A gate in a platform railing needs a toe plate, so that tools cannot be kicked over the edge.

The gateway is 600 mm wide between fixed posts. The gate's two uprights are 40 mm wide, and their outer faces are 550 mm apart, centred in the gateway. The plate goes on their platform side. EN ISO 14122-3 asks for at least 100 mm of height and no more than 10 mm of gap under it. It must not touch the posts as the gate swings inward. The hinges' axis stands in the middle of one 25 mm gap between upright and post, 10 mm to the platform side of the uprights' faces.

The opened gate also comes to rest with this plate against a stop on the floor, 40 mm high, about 100 mm inside the free upright's inner face. Allow 300 N there. 12 are needed a year.

The gaps beside the gate are 25 mm, wide enough for a small tool, so the plate reaches past the uprights. At 580 mm it stands out 15 mm beyond each and leaves 10 mm to the fixed posts. As the gate opens, the hinge end moves away from its post, and the free end's furthest corner swings at 577.6 mm from the axis, with the post at 587.5 mm. It is 100 mm high and sits 10 mm above the floor, as the standard asks.

I laser-cut it from 4 mm S235. The floor stop sets the thickness: 300 N, 100 mm from one upright on a span of 470 mm, gives 300 x 370 x 100 / 470 = 24 N m. Over 100 x 4² / 6 = 267 mm³ that is about 90 MPa, or 180 MPa if only the lower half works, below yield at 235 MPa. At 2 mm the stress would be four times as high, and the plate would bend for good.

The stop presses it against the uprights, so the welds are not pulled open. It is a plain rectangle, without holes or folds.

The model, in OpenSCAD:

```openscad
// Gate kick plate, drawn at its place in the room: x from the gateway's middle, y outward, z up.
//
// The platform's floor lies at z = 2834, and the uprights' platform faces at y = 1750.

$fn = 96;

PLATFORM_Z = 2750;
PLATFORM_BACK = 1750;
JOIST_H = 80;
FLOOR_T = 4;
FLOOR_TOP = PLATFORM_Z + JOIST_H + FLOOR_T;
KICK_H = 100;
GATEWAY = 600;
GATE_KICK_GAP = 10;

kick_w = GATEWAY - 2 * GATE_KICK_GAP;

translate([-kick_w / 2, PLATFORM_BACK - FLOOR_T, FLOOR_TOP + GATE_KICK_GAP])
    cube([kick_w, FLOOR_T, KICK_H]);
```
